A radio-controlled car needs the upright conductor of its 27 MHz receiving aerial. A quarter wave would be 2.8 m, but the whole car has to stand on a shelf with 320 mm of height.

At the bottom, the conductor stands in a brass foot with an upright hole 1.25 mm across and 4 deep; the floor of that hole is 71 mm above the ground. At the top it goes 4 mm deep into a brass cap with the same bore, and the cap rises 4 mm above the conductor's end. The top needn't be in line with the foot.

People will knock it and grab it, and it must spring back. Used indoors and in dry yards. We need a single piece.

Shelf height rules out anything near a quarter wave, so part of the length is wound up. A straight rod of the same height would hold about 0.21 m of wire; with a coil it holds about 0.38 m. That is still far short, so range has to be tested.

The whip is one length of 1.2 mm spring steel wire, bent cold, which slides into the 1.25 mm holes and is soldered there. From the bottom come a leg of 4.4 mm, a coil of a little over 13 turns and a straight rod of 154 mm. The whole is 207 mm high, so the cap ends about 282 mm above the ground.

The coil has a mean diameter of 5 mm and a pitch of 3.2, which leaves 2 mm between turns. It also bends easily when the rod is knocked, which spares the soldered joint. A quarter bend leads into the coil and another out of it.

The model, in CadQuery:

```python
"""Aerial whip. The origin is the wire's lower end, on the floor of the foot's hole, 71 mm above the ground; z points up."""

from math import atan2, cos, degrees, pi, radians, sin, tan
import cadquery as cq

WHIP_D = 1.2
WHIP_LEG = 5
WHIP_ROD = 154.5
COIL_R, COIL_PITCH, COIL_ANGLE = 2.5, 3.2, 13 * 360 + 105
COIL_RISE = degrees(atan2(COIL_PITCH, 2 * pi * COIL_R))


def whip_path():
    """One wire: a short leg, a quarter bend into the coil, another out of it, and the rod."""
    up, wound = cq.Vector(0, 0, 1), radians(COIL_ANGLE)
    rise = COIL_R / tan(radians(90 - COIL_RISE) / 2)
    leg_end = up * (WHIP_LEG + COIL_R - rise)
    leg = cq.Edge.makeLine(cq.Vector(0, 0, 0), leg_end)
    into = cq.Edge.makeTangentArc(leg_end, up, cq.Vector(COIL_R, 0, WHIP_LEG + COIL_R))
    helix = cq.Wire.makeHelix(COIL_PITCH, COIL_PITCH * COIL_ANGLE / 360, COIL_R)
    coil = helix.moved(cq.Location((COIL_R, COIL_R, WHIP_LEG + COIL_R), (0, 0, -90))).Edges()[0]
    coil_end = coil.endPoint()
    out_end = coil_end + cq.Vector(cos(wound), sin(wound), 0) * COIL_R + up * rise
    out = cq.Edge.makeTangentArc(coil_end, coil.tangentAt(1), out_end)
    rod = cq.Edge.makeLine(out_end, out_end + up * (WHIP_ROD + COIL_R - rise))
    return cq.Wire.assembleEdges([leg, into, coil, out, rod])


result = cq.Workplane("XY").circle(WHIP_D / 2).sweep(whip_path(), transition="transformed")
```
